- Closes the battery case of an underwater robot for good, and fastens the whole battery in the hull.
- Datum: the joint's plane and the centre of the case; mm.
- Case: 170 x 62 outside, corners of 5, walls 2.5 thick, in flame-retardant ABS.
- Lithium pack: 134 long, centred at x = -14, its top 3 below the joint. Its protection board lies on top. It must not rattle.
- A cable gland and a pressure relief valve, both M12 with lock nuts 17 across flats inside, have to pass through the top.
- Hull bosses for 3.5 mm screws stand at x = ±94, level with the joint.
- Water pressure at 2.5 m: 25 kPa. Battery 0.8 kg. The case must not feed a fire.
- One per robot, 20,000 a year.

The joint has to stay tight without a seal or screws, so the lid is welded on by ultrasound. It is moulded in flame-retardant ABS, the same as the case.

A ridge 0.5 mm high, with a tip 0.2 mm wide, runs along the middle of the case's wall. It touches first, melts and fills the joint. A lip 2.5 mm deep just inside the walls centres the lid and keeps melt off the pack.

The plate is 2.5 mm thick. At 25 kPa over the 57 mm between the walls it sees about 0.75 x 0.025 x 57² / 2.5² = 10 MPa. Ribs 3 mm deep would touch the pack once the ridge has melted and hold it, but they would stand right on its protection board. Left free, the plate sags by up to 0.13 x 0.025 x 57⁴ / (2200 x 2.5³) = 1 mm, so under water such ribs would press hard on the board and might damage it or short the cells. The three ribs therefore reach only 1 mm down, and a pad of soft, flame-retardant foam 3 mm thick lies on the pack. The ribs squeeze it to 2 mm, which stops the rattle, and the full sag still leaves 1 mm between them and the board.

Gland and valve sit at x = 69, beyond the pack's end at 53, where their nuts find room. An ear at each end reaches the hull's bosses, so the lid also fastens the battery.

CAD program (CadQuery, mm):

```python
"""Battery lid, outside up. The plate's underside, which closes the joint, is at z = 66; x and y start from the centre of the case."""

import math
import cadquery as cq

WALL = 2.5
RIB = 1.3
FINE = 0.6
CLEAR = 3.9
PACK = (134, 55.4, 41)
PACK_X = -14
CASE = (170, 62)
CASE_Z = (19, 66)
CASE_SCREW_X = 94
WELD_H = 0.5
PAD_T = 2  # the foam pad on the pack, 3 thick, where the ribs squeeze it
CASE_GLAND, CASE_VALVE = (69, -12), (69, 12)


def tan(degrees):
    return math.tan(math.radians(degrees))


def both(x, *rest):
    """A place and its twin on the other side."""
    return [(x, *rest), (-x, *rest)]


def outline(grow=0):
    """The outline of the case, grown outward."""
    return cq.Sketch().rect(CASE[0] + 2 * grow, CASE[1] + 2 * grow).vertices().fillet(5 + grow)


def prism(start, end):
    """The weld's height below the plate, with the case's outline grown by start at the plate and by end at the tip."""
    tip = outline(end).moved(cq.Location(cq.Vector(0, 0, -WELD_H)))
    return cq.Workplane("XY", origin=(0, 0, top)).placeSketch(outline(start), tip).loft(ruled=True)


def rib(x, length, root, tip):
    """A drafted rib along y, thick at its tip."""
    grow = (root - tip) * tan(FINE)
    return (
        cq.Workplane("XY", origin=(x, 0, tip))
        .rect(RIB, length)
        .workplane(offset=root - tip)
        .rect(RIB + 2 * grow, length + 2 * grow)
        .loft(ruled=True)
    )


top, lean = CASE_Z[1], 30
base = cq.Workplane("XY", origin=(0, 0, top))

# drawn as it stands on its ridge before the ultrasonic weld melts this
lid = (
    base.placeSketch(outline())
    .extrude(WALL)
    .union(base.slot2D(2 * CASE_SCREW_X + 12, 12).extrude(WALL))
)
lid = lid.cut(base.pushPoints(both(CASE_SCREW_X, 0)).circle(CLEAR / 2).extrude(WALL))
lid = lid.cut(base.pushPoints([CASE_GLAND, CASE_VALVE]).circle(6.1).extrude(WALL))  # M12 gland and relief valve

rim = (
    base.placeSketch(outline(-WALL - 0.1))
    .extrude(-WALL)
    .cut(base.placeSketch(outline(-WALL - 1.5)).extrude(-WALL))
)
lid = lid.union(rim)

spread = WELD_H * tan(lean)
director = prism(0.1 - WALL / 2 + spread, 0.1 - WALL / 2).cut(
    prism(-0.1 - WALL / 2 - spread, -0.1 - WALL / 2)
)
lid = lid.union(director)  # energy director

for x in (-45, 0, 45):  # they stay clear of the protection board when the plate sags
    lid = lid.union(rib(PACK_X + x, 40, top + 1, CASE_Z[0] + WALL + PACK[2] + PAD_T + WELD_H))

result = lid
```
